A sliding catch locks the battery hatch of a model aeroplane. Please design its bolt, which must latch by itself when the hatch is pushed down with no more than 15 N.

Datum: the lower end of the slider's stem, on its axis. The stem is 4.6 mm square, its corners rounded to 0.6 mm, and has a pilot hole for a 2 mm tapping screw from below. It slides 4.5 mm forward. A spring on the stem pushes it aft with 2 N at rest and 4.8 N at full travel.

The housing's underside is 1.0 above the datum and runs to 15 aft. The fixed keeper has an upright face 19.6 aft, whose top is 9.2 above the datum; the underside of its foot, which the bolt must catch by at least 2 mm, is 1.2 above. The channel is 10 wide, from 14 ahead to 24 aft, and free for 15 below.

Outdoor use, −5 to 40 °C. Quantity: 20,000 a year.

Closing should need only a push, so the bolt's nose is a ramp. It falls 8.5 mm over a run of 3.2 mm, which is 69°. Its lower end stands 0.6 mm ahead of the keeper's face, so it always enters on the right side.

At rest the tip reaches 2.6 mm under the keeper's foot. Pushing it back that far raises the spring to 2 + 2.6 × 0.62 = 3.6 N. At a friction of 0.3 the ramp then needs 3.6 × tan(20.6° + 16.7°) = 2.7 N. Rubbing under the housing adds to this; I estimate 6 to 11 N in all, to be tested.

The arm is 2.6 mm thick and 8.8 mm wide in the 10 mm channel. A square recess 0.8 mm deep takes the stem's end and stops the bolt turning on its single screw.

PC-ABS is tough in the cold and moulds this shape in a plain two-part tool, parted at the flat top face, with 1° of draft on the flanks below it. The arm's front end, 2.6 mm high, and the tip, 0.5 mm high, are still drawn upright; the front end must get 1° too, which takes 0.05 mm off its lower edge, before the tool is cut.

The model, in build123d:

```python
"""Catch bolt.

x runs to the right, y forward from the aeroplane's nose, z up from its belly; a station is a distance aft of the nose.
The brief's datum, the lower end of the stem, lies at x = 0, station 188, z = 65.4.
"""

from math import radians, tan
from build123d import *

DRAFT = 1
STEM = 4.6
STEM_AT = 188
BOLT_Z, BOLT_TIP, BOLT_THICK = 66.2, 210.2, 2.6
BOLT_RAMP = (3.2, 8.5)  # run and fall of the nose, 69 degrees: 6 N on the hatch pushes the bolt back at a friction of 0.3, 11 N at 0.4
CUT, KEEP = Mode.SUBTRACT, Mode.INTERSECT


def sketch(points, radius=0):
    """A flat face through the points; a third number is that corner's own radius."""
    with BuildSketch() as face:
        Polygon(*[p[:2] for p in points], align=None)
        for p in points:
            if r := (p[2] if len(p) > 2 else radius):
                fillet(face.vertices().sort_by_distance((p[0], p[1], 0))[0], r)
    return face.face()


def plan(points, radius=0):
    """From above: x and station."""
    return sketch([(p[0], -p[1], *p[2:]) for p in points], radius)


def side(points, radius=0):
    """From the side: station and height."""
    return sketch([(-p[0], *p[1:]) for p in points], radius)


def oblong(u0, u1, v0, v1):
    return [(u0, v0), (u1, v0), (u1, v1), (u0, v1)]


def disc(d, u=0, v=0):
    return Face(Wire.make_circle(d / 2)).moved(Location((u, v)))


def pad(face, start, end, plane=Plane.XY, draft=0, mode=Mode.ADD):
    """Extrudes a sketch between two offsets of a plane; draft narrows it toward the end."""
    if not draft:
        return extrude(plane.offset(start) * face, abs(end - start), dir=plane.z_dir * (end - start), mode=mode)
    rim = face.outer_wire()
    far = rim.offset_2d(-abs(end - start) * tan(radians(draft)), kind=Kind.INTERSECTION)
    return loft([plane.offset(start) * face, plane.offset(end) * Face(far)], ruled=True, mode=mode)


def pocket(face, start, end, plane=Plane.XY, draft=0):
    return pad(face, start, end, plane, draft, CUT)


heel, low = BOLT_TIP - BOLT_RAMP[0], BOLT_Z - 0.5 - BOLT_RAMP[1]
with BuildPart() as bolt:
    pad(side([(STEM_AT - 7, BOLT_Z), (BOLT_TIP, BOLT_Z), (BOLT_TIP, BOLT_Z - 0.5), (heel, low), (heel - 1.2, low), (heel - 1.5, BOLT_Z - BOLT_THICK - 1), (heel - 2.5, BOLT_Z - BOLT_THICK),
              (STEM_AT - 7, BOLT_Z - BOLT_THICK)]), -5, 5, Plane.YZ)
    pad(plan(oblong(-4.4, 4.4, STEM_AT - 9, BOLT_TIP + 2)), BOLT_Z, low - 1, draft=DRAFT, mode=KEEP)
    pocket(plan(oblong(-STEM / 2 - 0.1, STEM / 2 + 0.1, STEM_AT - STEM / 2 - 0.1, STEM_AT + STEM / 2 + 0.1), 0.6), BOLT_Z - 0.8, BOLT_Z + 1)
    pocket(disc(2.2, 0, -STEM_AT), 60, 70)

result = bolt.part
```
